On top of a hire drone sits a small light, 8 mm across, whose dome is easily knocked off when the aircraft is handled out of its cage; two of these guards, 6,000 a year, keep hands and bench edges away from it without hiding it. Each stands in two blind sockets in a plastic cover, 1.65 mm wide and 8 mm apart, at least 2 mm deep, in a line 7.5 mm to one side of the light's middle. Measured from the sockets' floor the light's top is at 12.5 mm, and the guard should take a sideways knock of 5 N at its top in damp, dirty air.

A hoop of wire shades the light least and needs only one bend, a half circle. The sockets ask for 1.6 mm wire, and stainless steel 304 suits the damp. It is coated black, except for the last 2 mm of each leg, and glued in: at their floor the sockets leave only (1.65 - 1.6) / 2 = 0.025 mm round the wire, too little for paint and glue together, and they widen a little toward the mouth.

The legs are straight for 17 mm and joined by an arc of 4 mm radius, which matches the sockets' spacing. The top of the hoop stands 21.8 mm above the sockets' floor, 9.3 mm higher than the light, so a flat edge meets the hoop first. Sideways, the wire clears the light by 7.5 - 0.8 - 4 = 2.7 mm.

A 5 N knock bends the two legs where they leave the cover: 5 x 19.8 / 2 = 50 N mm on each. The wire's section modulus is 0.40 mm³, so the stress is about 125 MPa, and the hoop springs back.

CAD program (build123d, mm):

```python
"""Beacon guard."""

from build123d import *

GUARD_R = 4
GUARD_D = 1.6
GUARD_LEG = 17

with BuildPart() as part:
    with BuildLine(Plane.XZ) as path:
        Line((-GUARD_R, 0), (-GUARD_R, GUARD_LEG))
        ThreePointArc((-GUARD_R, GUARD_LEG), (0, GUARD_LEG + GUARD_R), (GUARD_R, GUARD_LEG))
        Line((GUARD_R, GUARD_LEG), (GUARD_R, 0))
    with BuildSketch():
        with Locations((-GUARD_R, 0)):
            Circle(GUARD_D / 2)
    sweep(path=path.wire())

result = part.part
```
